Design the air-side half of a D-sub connector body. It is fixed to a stainless sleeve after the seal inside has been welded and tested. Heights count from the joint face.

- Sleeve: has a D-shaped recess, 24.9 x 16.4 mm and 4.8 mm deep, to locate this part. Inside it a weld seam lies level with the joint face, within an outline of 20.8 x 12.3 mm, and must not be touched. The recess must not be closed off.
- The finished body has to pass through a slot 31.3 x 18.3 mm with full-radius ends.
- Pin tips end at 6.3 mm and must stay below the plug face.
- Plug: D opening 16.9 x 8.4 mm with 10 degree ends, 6 mm nose; two 4-40 UNC screws 25 mm apart. The hood's hooks are 10.5 mm apart and reach 1.3 mm past the plug face.
- The two screws may draw the plug on with 45 N. Bakes at 450 C with the plug off.
- 480 a year, D the same way up as the sleeve's.

The same metal as the sleeve avoids a growth mismatch in the bake, so this is 304, milled from flat bar on both sides. The 2.6 mm corners of the D leave room for an ordinary cutter.

The outline is 31.0 x 18.0 mm, 0.15 mm clear of the slot on each side. The plug face is at 7 mm, which puts the pin tips 0.7 mm below it. Only a bar 9.5 mm wide rises over the last 3 mm, so the hooks pass with 0.5 mm on each side. That leaves walls of 0.55 mm beside the D.

Underneath, a D-shaped register 0.6 mm high fits the recess with 0.05 mm of gap, and only one way round. A relief 0.5 mm deep inside it keeps the steel off the weld seam. The screw holes run through into that relief and vent the recess. They hold 6.5 mm of thread. Short weld stitches at the two round ends are enough, since this joint seals nothing.

The model, in FreeCAD:

```python
"""Air shell. Air half of a connector body, joint face on z = 0. The hood's hooks pass beside its bar."""

from math import radians, tan
import FreeCAD as App
import Part
from FreeCAD import Vector

SLOT_L, SLOT_W = 31.3, 18.3
D_W, D_H, D_R, D_SLOPE = 16.9, 8.4, 2.6, 10
SCREW_SPAN = 25
THREAD_D = 2.845
TAP_DRILL = 2.3
THREAD_MOUTH = 3.1
THROUGH_TAP = 7.8
DRILL_DEPTH = 8
DRILL_POINT = 140
DRILL_TIP = TAP_DRILL / 2 / tan(radians(DRILL_POINT / 2))
D_X, D_Y = D_W / 2 - D_R, D_H / 2 - D_R
D_NARROW_X = D_X - 2 * D_Y * tan(radians(D_SLOPE))
D_CENTRES = [(D_X, D_Y), (-D_X, D_Y), (-D_NARROW_X, -D_Y), (D_NARROW_X, -D_Y)]
SCREWS = [(-SCREW_SPAN / 2, 0), (SCREW_SPAN / 2, 0)]
SHELL_L, BODY_GAP, BAR_W, BAR_H = 7, 0.15, 9.5, 3
TRENCH_GROW = 4
SPIGOT_GAP, SPIGOT_H, RELIEF_GROW, RELIEF_W, RELIEF_H = 0.05, 0.6, 2.4, 4, 0.5
SPIGOT_GROW = TRENCH_GROW - SPIGOT_GAP


def dee(grow=0):
    """The D of the plug face, wide side toward +y."""
    points = [Vector(x, y, 0) for x, y in D_CENTRES]
    outline = Part.Face(Part.makePolygon(points + points[:1]))
    return outline.makeOffset2D(D_R + grow)


def slot(span, width):
    """A round-ended slot along x, span between the centres of its ends."""
    x, r = span / 2, width / 2
    return Part.Face(Part.Wire([
        Part.LineSegment(Vector(-x, -r, 0), Vector(x, -r, 0)).toShape(),
        Part.Arc(Vector(x, -r, 0), Vector(x + r, 0, 0), Vector(x, r, 0)).toShape(),
        Part.LineSegment(Vector(x, r, 0), Vector(-x, r, 0)).toShape(),
        Part.Arc(Vector(-x, r, 0), Vector(-x - r, 0, 0), Vector(-x, -r, 0)).toShape(),
    ]))


def racetrack(grow=0):
    """The outline of the slot that the body passes through, moved outward by grow."""
    return slot(SLOT_L - SLOT_W, SLOT_W + 2 * grow)


def tapped_hole(thread):
    """The room of a 4-40 hole under z = 0."""
    profile = [(0, 0), (0, -DRILL_DEPTH - DRILL_TIP), (TAP_DRILL / 2, -DRILL_DEPTH), (TAP_DRILL / 2, -thread),
               (THREAD_D / 2, -thread), (THREAD_D / 2, (THREAD_D - THREAD_MOUTH) / 2), (THREAD_MOUTH / 2, 0), (0, 0)]
    face = Part.Face(Part.makePolygon([Vector(x, 0, z) for x, z in profile]))
    return face.revolve(Vector(0, 0, 0), Vector(0, 0, 1), 360)


body = racetrack(-BODY_GAP).extrude(Vector(0, 0, SHELL_L - BAR_H))
bar = racetrack(-BODY_GAP).extrude(Vector(0, 0, SHELL_L)).common(
    Part.makeBox(SLOT_L, BAR_W, SHELL_L, Vector(-SLOT_L / 2, -BAR_W / 2, 0)))
spigot = dee(SPIGOT_GROW).extrude(Vector(0, 0, -SPIGOT_H))  # register that fits one way only
shell = body.fuse(bar).fuse(spigot).removeSplitter()
shell = shell.cut(dee().translated(Vector(0, 0, -SHELL_L)).extrude(Vector(0, 0, 2 * SHELL_L)))

# clears the sleeve's weld seam; the screw holes run through into it
for outline in (dee(RELIEF_GROW), slot(SCREW_SPAN, RELIEF_W)):
    relief = outline.translated(Vector(0, 0, -SPIGOT_H)).extrude(Vector(0, 0, SPIGOT_H + RELIEF_H))
    shell = shell.cut(relief)

for x, y in SCREWS:
    shell = shell.cut(tapped_hole(THROUGH_TAP).translated(Vector(x, y, SHELL_L)))

result = shell.removeSplitter()
Part.show(result)
```
